- A free-running wheel under a toy jet, so that it stands and can be pushed along a floor.
- Axle: a fixed steel pin, 1.5 mm across.
- Fork: cheeks at least 3.5 mm apart; the block above begins 6.8 mm over the axle's centre.
- The axle sits 11 mm below the foam body, which must stay clear of the floor.
- Load: about 25 g standing; landings from a fall of 1.5 m with 70 g in all.
- Hard floors and carpet edges, dust, no oil.
- It is seen from the side and should look like an aircraft's wheel.
- 300,000 a year.

The block above the fork limits the radius to under 6.8 mm, and a larger wheel rolls better over carpet edges. I take 6 mm, which leaves 0.8 mm.

PP slides well on a dry steel pin and survives knocks. The bore is 1.7 mm, 0.2 mm over the pin, so that it stays free with some dust in it. The hub is 3.2 mm wide and the tread 2.4 mm, so only the hub can touch the cheeks, with at least 0.3 mm of side play in all.

Three windows leave spokes 1.6 mm wide and a rim 1.3 mm thick. They give the look that is asked for and keep the sections thin. The tread's edges are rounded by 0.7 mm. The wheel is the same on both faces, so it can't be fitted the wrong way round.

The part in build123d (millimetres):

```python
"""Wheel."""

import functools
from build123d import *

WHEEL_R, WHEEL_W, WHEEL_HUB_W, AXLE_D, AXLE_PLAY = 6, 2.4, 3.2, 1.5, 0.2


@functools.cache
def make_wheel():
    with BuildPart() as wheel:
        Cylinder(WHEEL_R, WHEEL_W)
        fillet(wheel.edges().filter_by(GeomType.CIRCLE), 0.7)
        with BuildSketch() as windows:
            Circle(WHEEL_R - 1.3)
            Circle(2, mode=Mode.SUBTRACT)
            with PolarLocations(WHEEL_R / 2, 3):
                Rectangle(WHEEL_R, 1.6, mode=Mode.SUBTRACT)
            fillet(windows.vertices(), 0.7)
        extrude(amount=WHEEL_W, both=True, mode=Mode.SUBTRACT)
        Cylinder(1.8, WHEEL_HUB_W)
        Hole((AXLE_D + AXLE_PLAY) / 2)
    return wheel.part


result = make_wheel()
```
